- Carries the idler between a lathe's change gears, and lets it be set for wheels of different sizes.
- Pivot, the datum: a fixed spigot Ø40, 15 mm long, whose shoulder stands 12 mm off the bed's end face. The gears run from 30 mm off that face outward.
- Idler stud: an M12 T-slot bolt for 14 mm slots, its 14 mm neck in the part and its 8 mm head on the bed side, and a Ø44 foot on the gear side. Its axis must reach every place from 156 to 216 mm from the pivot, at 27° to 48° above horizontal. As first set: 216 mm at 38°.
- Clamp: one fixed M12 hexagon bolt, 150 mm from the pivot, 30° below horizontal. Behind the part, a Ø24 spacer 12 mm long stands on the bed's end face.
- Tooth forces push the stud with about 3 kN in the plane of the gears.
- Dry, with some belt dust; reset by hand with a spanner. 120 a year.

Two movements are needed: the stud slides outward to mesh with one wheel, and the whole part swings to mesh with the other. A flat plate with two slots does both.

It is laser-cut from 15 mm mild steel, as thick as the spigot is long, and only the Ø40 pivot hole is bored afterwards. That leaves 12 mm behind it for the 8 mm bolt head.

The stud's slot is 14.5 mm wide and runs from 131 to 228 mm from the pivot, past both ends of the range. A 12.5 mm slot would pass the M12 thread, but is 1.5 mm too narrow for the bolt's 14 mm neck. In the wider slot the neck also keeps the bolt from turning under the spanner. Its arm is 44 mm wide, like the stud's foot, so the foot bears fully beside the slot.

The clamp's slot is a 13 mm arc at 150 mm radius. It lets the arm swing 11° up and 21° down from its first setting; the gears need about 10° and 11°.

Friction holds the stud: an M12 bolt tightened to 30 kN gives 0.15 × 30 = 4.5 kN at the foot alone. Against swinging, the clamp must hold up to 3 × 216 / 150 = 4.3 kN, and 30 kN gives it 4.5 kN at the spacer. But the clamp bolt's bare head can't bear that: beside the 13 mm slot it has only about 25 mm², which makes 1200 N/mm², and it would sink into the mild steel. So a hardened washer 35 mm across and 5 mm thick goes under it. Even if the load spreads only at 45° through the washer, it bears on about 220 mm², at 135 N/mm². The bolt is an M12x45, 5 mm longer for the washer, and reaches 13 mm into the bed. Inner corners have a 6 mm radius.

The model, in build123d:

```python
"""Quadrant. The pivot's axis is Z, with X level and Y up; z = 0 is the gear side, and the spigot's shoulder lies at z = 15."""

from math import acos, atan2, cos, degrees, dist, radians, sin
from build123d import *

CENTRE_HEIGHT = 315
ADD = Mode.ADD
CUT = Mode.SUBTRACT
CENTRE = [(0, 0)]
WAYS = {"X": (1, 0, 0), "Y": (0, 1, 0), "Z": (0, 0, 1)}


def plane_at(axis, at):
    return {"X": Plane.YZ.offset(at), "Y": Plane.XZ.offset(-at), "Z": Plane.XY.offset(at)}[axis]


def polar(radius, angle, centre=(0, 0)):
    return centre[0] + radius * cos(radians(angle)), centre[1] + radius * sin(radians(angle))


def heading(a, b):
    return degrees(atan2(b[1] - a[1], b[0] - a[0]))


def meet(a, from_a, b, from_b, side):
    """The place of a shaft that has these centre distances from two others."""
    span = dist(a, b)
    return polar(from_a, heading(a, b) + side * degrees(acos((from_a**2 + span**2 - from_b**2) / (2 * from_a * span))), a)


def pad(sketch, axis, a, b, mode=ADD):
    extrude(plane_at(axis, min(a, b)) * sketch, abs(b - a), dir=WAYS[axis], mode=mode)


def bosses(axis, a, b, d, places=CENTRE, mode=ADD):
    pad(discs(d, places), axis, a, b, mode)


def holes(axis, a, b, d, places=CENTRE):
    bosses(axis, a, b, d, places, CUT)


def slot(width, points):
    with BuildSketch(mode=Mode.PRIVATE) as sketch:
        for p, q in zip(points, points[1:]):
            with Locations(((p[0] + q[0]) / 2, (p[1] + q[1]) / 2)):
                SlotCenterToCenter(dist(p, q), width, rotation=heading(p, q))
    return sketch.sketch


def link(axis, a, b, width, points, mode=ADD):
    """A bar or slot with round ends along a row of points."""
    pad(slot(width, points), axis, a, b, mode)


def arc_of(width, radius, start, end):
    with BuildSketch(mode=Mode.PRIVATE) as sketch:
        SlotArc(Edge.make_three_point_arc(*[polar(radius, angle) for angle in (start, (start + end) / 2, end)]), width)
    return sketch.sketch


def arc_slot(axis, a, b, width, radius, start, end, mode=CUT):
    pad(arc_of(width, radius, start, end), axis, a, b, mode)


def blended(radius, *shapes):
    """Flat shapes as one sketch, with its corners rounded."""
    with BuildSketch(mode=Mode.PRIVATE) as sketch:
        add(shapes)
        ways = lambda v: [e.tangent_at(Vector(v)) for e in sketch.edges() if v in e.vertices()]
        fillet([v for v in sketch.vertices() if ways(v)[0].cross(ways(v)[-1]).length > 0.01], radius)
    return sketch.sketch


def discs(d, places=CENTRE):
    with BuildSketch(mode=Mode.PRIVATE) as sketch:
        with Locations(*places):
            Circle(d / 2)
    return sketch.sketch


TAKE_OFF_AXIS = (-84, -112)
SCREW_AXIS = (-275, -73)
TAKE_OFF_END = (TAKE_OFF_AXIS[0], TAKE_OFF_AXIS[1] + CENTRE_HEIGHT)
QUADRANT_SLOT = (-41, -9)  # the clamp bolt stands clear of the idler in every train
CHANGE_AXIS = meet(SCREW_AXIS, 216, TAKE_OFF_END, 144, -1)
QUADRANT_CLAMP = polar(150, -30, SCREW_AXIS)
QUADRANT_PLATE, QUADRANT_REACH, QUADRANT_ARC = 15, dist(SCREW_AXIS, CHANGE_AXIS), dist(SCREW_AXIS, QUADRANT_CLAMP)
CHANGE_ANGLE = heading(SCREW_AXIS, CHANGE_AXIS)

with BuildPart() as p:
    arm = slot(44, [(0, 0), polar(QUADRANT_REACH + 15, CHANGE_ANGLE)])
    pad(blended(6, discs(66), arm, arc_of(40, QUADRANT_ARC, QUADRANT_SLOT[0], CHANGE_ANGLE)), "Z", 0, QUADRANT_PLATE)
    arc_slot("Z", 0, QUADRANT_PLATE, 13, QUADRANT_ARC, *QUADRANT_SLOT)  # the clamp bolt's head bears on a hardened washer, 35 across and 5 thick
    link("Z", 0, QUADRANT_PLATE, 14.5, [polar(QUADRANT_REACH - 85, CHANGE_ANGLE), polar(QUADRANT_REACH + 12, CHANGE_ANGLE)], CUT)  # takes the T-slot bolt's neck, 14 wide
    holes("Z", 0, QUADRANT_PLATE, 40)

result = p.part
```
